A worm drive raises the camera of an inspection crawler. Its shaft runs in a double-row bearing, 22 mm outside and 11 mm wide, in a seat of the same depth in an aluminium block. Something must keep the bearing from leaving the open end.

- Thrust: 1,000 N at the peak, outward, and often reversed.
- The bearing's inner ring, 12.5 mm across, and a 12 mm gear hub turn in the middle and must stay free.
- A gear 32 mm across turns on the same axis, its face 4 mm from the block's face. Everything, fastenings included, must fit in that gap.
- The block's face reaches 17.5 mm to one side of the axis and 16 mm above it; 1 mm of overhang at the top does no harm. From 7 mm below the axis the face is only 12 mm wide on each side, and it ends 15.5 mm below; 2 mm of overhang there does no harm. On the other side, screw heads 3.8 mm wide stand 18.5 mm from the axis.
- Dry and greased. 200 a year.

A flat plate is all that fits into 4 mm. I laser it from 2 mm 304 sheet and drill the screw holes in a jig.

An 18 mm bore laps the bearing's outer ring by 2 mm all round and stays 3 mm off the turning hub. Three rounded lugs carry M2.5 screws on a 14 mm radius, right under the gear. With low button heads of 1.4 mm the stack is 3.4 mm, which leaves 0.6 mm. Cap heads of 2.5 mm would hit the gear.

Each screw takes a third of the thrust, about 330 N, some 3 mm outside the bearing's edge. Held flat by its screw, a lug bends most across the screw hole. The plate is 12 mm wide there and the hole takes 2.7 mm, which leaves 9.3 mm, so it bends to 330 × 3 / 6.2 = 160 MPa. 304 yields at some 210 MPa. In 1 mm sheet that would be four times as much, beyond the steel's yield.

The part in build123d (millimetres):

```python
"""Bearing retainer. It lies on the block's face, z = 0, with the worm's axis along z; +y is up, and +x points to the side where the face reaches 17.5 mm."""

import math
from dataclasses import dataclass
from build123d import *

LEAD_IN = 0.5  # chamfer of bores and shaft ends
RING_LEAD = 0.8  # at 30 degrees, where an O-ring enters a bore
CLEAR = {1.6: 1.8, 2: 2.2, 2.5: 2.7, 3: 3.4, 4: 4.5, 5: 5.5, 6: 6.6, 8: 9}  # ISO 273
CAP_HEAD = {1.6: 3, 2: 3.8, 2.5: 4.5, 3: 5.5, 4: 7, 5: 8.5, 8: 13}  # ISO 4762
SUNK_HEAD = 2.24  # ISO 10642, times the thread
RETAINER_T, RETAINER_BORE, RETAINER_SCREW_R, RETAINER_LUG = 2, 18, 14, (17.6, 14)
DOWN = (0, 0, -1)


def polar(r, angle):
    return r * math.cos(math.radians(angle)), r * math.sin(math.radians(angle))


def circle_of(r, count, first=45):
    return [polar(r, first + 360 * k / count) for k in range(count)]


@dataclass(frozen=True)
class Hole:
    """A drilled, tapped, reamed, bored or flat plunged hole from at along way; head and sink give a counterbore, head alone a countersink; ring: an O-ring enters it."""

    kind: str
    at: tuple
    way: tuple
    d: float
    depth: float
    through: bool = False
    pitch: float = 0
    head: float = 0
    sink: float = 0
    ring: bool = False

    @property
    def lead(self):
        """Chamfer of the mouth."""
        return RING_LEAD if self.ring else {"bore": LEAD_IN, "ream": 0.3 * (self.d > 2)}.get(self.kind, 0)

    @property
    def pilot(self):
        """Diameter and depth of the drill."""
        if self.kind == "tap":
            return round(self.d - self.pitch + 0.01, 1), self.depth + 1.6 * self.pitch
        return (round(self.d - 0.2, 1) if self.d < 13 else round(self.d) - 0.5, self.depth + 1) if self.kind == "ream" else (self.d, self.depth)


def cleared(size, depth, way, points, sink=0, countersunk=False):
    head = round(SUNK_HEAD * size, 2) if countersunk else math.ceil(2 * CAP_HEAD[size] + 0.8) / 2 if sink else 0
    return [Hole("drill", p, way, CLEAR[size], depth, True, head=head, sink=sink) for p in points]


RETAINER_POINTS = circle_of(RETAINER_SCREW_R, 3, 60)
RETAINER_HOLES = cleared(2.5, RETAINER_T, DOWN, [(-y, z, RETAINER_T) for y, z in RETAINER_POINTS])


def outline(*points):
    """A face through (u, v) or (u, v, size): a positive size rounds that corner, a negative one chamfers it."""
    spots, runs = [Vector(*p[:2]) for p in points], []
    for k, point in enumerate(points):
        here, size = spots[k], point[2] if len(point) > 2 else 0
        back, on = (spots[k - 1] - here).normalized(), (spots[(k + 1) % len(spots)] - here).normalized()
        half = math.radians(back.get_angle(on)) / 2
        reach = size / math.tan(half) if size > 0 else -size
        crown = [here + (back + on).normalized() * (size / math.sin(half) - size)] if size > 0 else []
        runs.append([here + back * reach, *crown, here + on * reach])
    edges = []
    for run, following in zip(runs, runs[1:] + runs[:1]):
        if len(run) == 3:
            edges.append(Edge.make_three_point_arc(*run))
        edges += [Edge.make_line(a, b) for a, b in ([] if len(run) == 3 else [run]) + [(run[-1], following[0])] if (a - b).length > 1e-6]
    face = Face(Wire(edges))
    return face if face.normal_at().Z > 0 else -face


def section(*points):
    """The half section (radius, z) of a turned piece."""
    return Plane.XZ * outline(*points)


def hole_section(h):
    r, (drill, deep) = h.d / 2, h.pilot
    if h.head and h.kind == "tap":
        mouth = [(h.head / 2 + 0.3, 0), (h.head / 2, 0.3), (h.head / 2, h.sink), (r, h.sink)]
    elif h.head:
        mouth = [(h.head / 2, 0), (h.head / 2, h.sink), (r, h.sink)] if h.sink else [(h.head / 2, 0), (r, h.head / 2 - r)]
    else:
        mouth = [(r + h.lead, 0), (r, h.lead * (math.sqrt(3) if h.ring else 1))] if h.lead else [(r, 0)]
    if h.through or h.kind in ("bore", "plunge"):
        return [(0, 0), *mouth, (r, h.depth + h.through), (0, h.depth + h.through)]
    step = [(r, h.depth), (drill / 2, h.depth)] if drill < h.d else []
    return [(0, 0), *mouth, *step, (drill / 2, deep), (0, deep + drill / 2 * math.tan(math.radians(20)))]


def hole_solid(h):
    return Solid.revolve(section(*hole_section(h)), 360, Axis.Z).moved(Location(Plane(h.at, z_dir=h.way)))


def cut(holes):
    for kind in ("bore", "plunge", "drill", "ream", "tap"):
        if some := [hole_solid(h) for h in holes if h.kind == kind]:
            add(some, mode=Mode.SUBTRACT)


r, spread = RETAINER_LUG
with BuildPart() as retainer:
    with BuildSketch():
        add(outline(*((*polar(r, lug + s * spread), 2.5) for lug in (0, 120, 240) for s in (-1, 1))))
        Circle(RETAINER_BORE / 2, mode=Mode.SUBTRACT)
    extrude(amount=RETAINER_T)
    cut(RETAINER_HOLES)

result = retainer.part
```
